We need the rear cover of a robot's head. Datum: the head's centre; y rearward, z up.

It meets the face shell at y −40, where the outline is a rounded rectangle 294 wide and 272 high. Four posts with M3 threads end at y 61.5, at x ±52, z ±64. Two speakers, 28 × 54, face rearward at x ±88, z −22. A round ear is glued on each side, with two 6 mm pegs at y −6, z 14 and 42.

The neck, 40 mm in diameter, enters from below on the centreline. A 5 mm cable runs up behind it, through the same opening. The head rolls ±10° about an axis at z −22.5 and nods ±20° about one at z −85. The cover must come off rearward with the neck in place.

It is wiped daily and sometimes patted. Thirty a year, with little money for tools.

A light shell this large is cheapest vacuum formed: one simple mould, and ABS that wipes clean. The wall is 2.5 mm on average, from 5 mm sheet, because forming stretches the sheet to about twice its area. The sides taper about 3° toward the back to leave the mould, and the rear edge is rounded 38 mm, so the sheet is not drawn thin there.

The neck's opening is a notch, open to the front, so the cover slides off rearward. The floor lies about 114 mm below the roll axis: 20 + 114 × tan 10° = 40 mm, so the notch is 44 to each side. The notch's rear end lies 42 mm below the nodding axis, and must clear the neck with the cable behind it: 25 / cos 20° + 42 × tan 20° = 42 mm rearward, and it gets 44.

Four 3.4 mm holes meet the posts. Each speaker has 19 holes of 4 mm, centred at x ±78 and not ±88, because the flat back ends at 103 and the pattern would run into the rounded edge. The ears' peg holes are drilled after trimming.

The part in build123d (millimetres):

```python
"""Skull."""

import functools
import math
from bisect import bisect
from collections import namedtuple
from itertools import accumulate
from build123d import *

X, Y, Z = Vector(1, 0, 0), Vector(0, 1, 0), Vector(0, 0, 1)
SIDES = (1, -1)
CUT = Mode.SUBTRACT
FACING = Plane((0, 0, 0), Y, Z)
Holes = namedtuple("Holes", "d depth way points kind", defaults=("plain",))  # kind: plain, tap (through) or blind (tapped)
PITCH = {2: 0.4, 2.5: 0.45, 3: 0.5, 4: 0.7, 5: 0.8, 6: 1, 10: 1.5}
CLEAR = {2: 2.4, 2.5: 2.9, 3: 3.4, 4: 4.5, 5: 5.5, 6: 6.6, 10: 11}


def square(a, b):
    return [(i * a, j * b) for i in SIDES for j in SIDES]


def round_about(circle, count=4, first=45):
    return [(circle / 2 * math.cos(a), circle / 2 * math.sin(a)) for a in (math.radians(first + 360 * k / count) for k in range(count))]


SHEET = 2.5  # wall of the formed covers
SEAM = 0.6
HEAD_SEAM = -40
HEAD_BACK = 64
HEAD_FULL = 4.4
SKULL_ROWS = [(HEAD_SEAM - 10, -147, 147, -136, 136, HEAD_FULL), (HEAD_BACK, -141, 141, -130, 130, HEAD_FULL)]
EAR_AT = (-6, 28)
EAR_X = 153
EAR_PEGS, PEG_D = [(EAR_AT[0], EAR_AT[1] + s * 14) for s in SIDES], 6
HEAD_POSTS = square(52, 64)
SOUND_HOLES = [(s * 78 + x, z - 22) for s in SIDES for x, z in [(0, 0), *round_about(18, 6, 0), *round_about(36, 12, 0)]]
NECK_NOTCH = (44, 44)  # half width, and how far back


def block(x, y, z, mode=Mode.ADD):
    with Locations((sum(x) / 2, sum(y) / 2, sum(z) / 2)):
        Box(*(abs(b - a) for a, b in (x, y, z)), mode=mode)


def rods(d, length, way, points, mode=Mode.ADD):
    with Locations(*(Plane(p, z_dir=way) for p in points)):
        Cylinder(d / 2, length, align=(Align.CENTER, Align.CENTER, Align.MIN), mode=mode)


def drilled(pattern):
    """How deep the drill goes at its full diameter."""
    return pattern.depth + (3 * PITCH[pattern.d] if pattern.kind == "blind" else 0)


def drill(*patterns):
    for h in patterns:
        rods(h.d, h.depth, h.way, h.points, CUT)
        if h.kind == "blind":
            rods(h.d - PITCH[h.d], drilled(h), h.way, h.points, CUT)


def outline(corners):
    """A closed polygon of (u, v) or (u, v, corner radius)."""
    with BuildSketch(mode=Mode.PRIVATE) as sketch:
        points = [c[:2] for c in corners]
        turning = sum(a[0] * b[1] - b[0] * a[1] for a, b in zip(points, points[1:] + points[:1]))
        Polygon(*(points if turning > 0 else points[::-1]), align=None)
        for u, v, *r in corners:
            if r and r[0]:
                fillet(sketch.vertices().sort_by_distance((u, v, 0))[0], r[0])
    return sketch.sketch


def both_ways(half):
    """The corners of an outline that is symmetric about u = 0, from those of its right half."""
    return [*half, *((-c[0], *c[1:]) for c in half[::-1] if c[0])]


def prism(sketch, plane, depth, mode=Mode.ADD):
    extrude(plane * sketch, depth, dir=plane.z_dir, mode=mode)


def graded(rows, start, end):
    """Rows (along, u0, u1, v0, v1, fullness) on smooth curves through the given ones; they lie closer where an end is rounded with that radius."""
    rates = [[(q - p) / (b[0] - a[0]) for p, q in zip(a, b)] for a, b in zip(rows, rows[1:])]
    slopes = [rates[0], *([2 * p * q / (p + q) if p * q > 0 else 0 for p, q in zip(a, b)] for a, b in zip(rates, rates[1:])), rates[-1]]

    def row(x, less=0.0):
        k = min(max(bisect([r[0] for r in rows], x) - 1, 0), len(rows) - 2)
        h = rows[k + 1][0] - rows[k][0]
        t = (x - rows[k][0]) / h
        r = [(1 + 2 * t) * (1 - t) ** 2 * a + t * (1 - t) ** 2 * h * p + t * t * (3 - 2 * t) * b + t * t * (t - 1) * h * q for a, b, p, q in zip(rows[k], rows[k + 1], slopes[k], slopes[k + 1])]
        return (x, r[1] + less, r[2] - less, r[3] + less, r[4] - less, r[5])

    turns = [math.radians(a) for a in range(0, 90, 15)]
    first, last = rows[0][0] + start, rows[-1][0] - end
    fine = [first + (last - first) * k / 200 for k in range(201)]
    step = lambda x: min((last - first) / 22, 20, *(r / 4 + abs(x - at) / 4 for r, at in ((start, first), (end, last)) if r))
    run = [0, *accumulate((b - a) / step(a) for a, b in zip(fine, fine[1:]))]
    count = round(run[-1])
    return [*(row(first - start * math.cos(a), start * (1 - math.sin(a))) for a in turns if start),
            *(row(fine[min(bisect(run, run[-1] * k / count + 1e-9) - 1, 200)]) for k in range(count + 1)),
            *(row(last + end * math.cos(a), end * (1 - math.sin(a))) for a in turns[::-1] if end)]


def ring(x, u0, u1, v0, v1, n, mid, lean, count):
    """Points at even steps round one section, widest at mid. n: 2 is an ellipse, 6 nearly square. lean: the draft of its upper and lower half."""
    mid, points = (v0 + v1) / 2 if mid is None else mid, []
    for side, high, draft in ((1, v1 - mid, lean[0]), (-1, v0 - mid, lean[1])):
        turns = [(math.cos(k * math.pi / 300), math.sin(k * math.pi / 300) if 0 < k < 300 else 0) for k in range(301)]
        polar = [(c / (f := (abs(c) ** n + s ** n) ** (1 / n)), s / f) for c, s in turns]
        fine = [(x, (u0 + u1) / 2 + side * c * ((u1 - u0) / 2 - abs(high) * s * math.tan(math.radians(draft))), mid + high * s) for c, s in polar]
        run = [0, *accumulate(math.dist(a, b) for a, b in zip(fine, fine[1:]))]
        for k in range(count // 2):
            i = bisect(run, s := run[-1] * k / (count // 2)) - 1
            points.append(Vector(fine[i]) + (Vector(fine[i + 1]) - Vector(fine[i])) * ((s - run[i]) / (run[i + 1] - run[i])))
    return points[3 * count // 4:] + points[:3 * count // 4]


def form(rows, at, under=0.0, start=0, end=0, mid=None, lean=(0, 0), taper=0.0, count=28):
    """A smooth solid along the x of "at", or what lies so far under its skin. start, end: the edge radius of a closed end; taper: draft of the ends."""
    rings = [[Vector(p.X * (1 - taper * (p.Z - (mid or 0))), p.Y, p.Z) for p in ring(*r, mid, lean, count)] for r in graded(rows, start, end)]
    skin, rings = rings, []
    for i, points in enumerate(skin):
        moved = []
        for k, p in enumerate(points):
            round_it = (points[(k + 1) % count] - p).normalized() + (p - points[k - 1]).normalized()
            along = sum(((skin[j + 1][k] - skin[j][k]).normalized() for j in (i - 1, i) if 0 <= j < len(skin) - 1), Vector())
            out = round_it.cross(along).normalized()
            if i in (0, len(skin) - 1):
                way = 1 if i else -1
                closed = Vector(way, 0, way * taper * (points[0].X / (1 - taper * (points[0].Z - (mid or 0))))).normalized()
                out = closed if (end if i else start) else Vector(0, out.Y, out.Z) / (1 - out.X ** 2)
            moved.append(at.from_local_coords(p - out * under))
        rings.append(Wire([Edge.make_spline(moved, periodic=True, parameters=list(range(count + 1)))]))
    return Solid.make_loft(rings)


@functools.cache
def skull_form(under):
    return form(SKULL_ROWS, FACING, under, end=38, count=48)


SKULL_HOLES = [Holes(d, 8, -Y, [(x, HEAD_BACK + 1, z) for x, z in points]) for d, points in ((CLEAR[3], HEAD_POSTS), (4, SOUND_HOLES))]
EAR_HOLES = [Holes(PEG_D, 14, X * -s, [(s * EAR_X, y, z) for y, z in EAR_PEGS]) for s in SIDES]


def neck_notch():
    return outline(both_ways([(NECK_NOTCH[0], HEAD_SEAM - 15), (NECK_NOTCH[0], NECK_NOTCH[1], 20)]))


with BuildPart() as part:  # the head's rear cover
    add(skull_form(0))
    block((-200, 200), (HEAD_SEAM + SEAM / 2, -100), (-200, 200), CUT)
    add(skull_form(SHEET), mode=CUT)
    prism(neck_notch(), Plane.XY.offset(-150), 50, CUT)
    drill(*SKULL_HOLES, *EAR_HOLES)

result = part.part
```
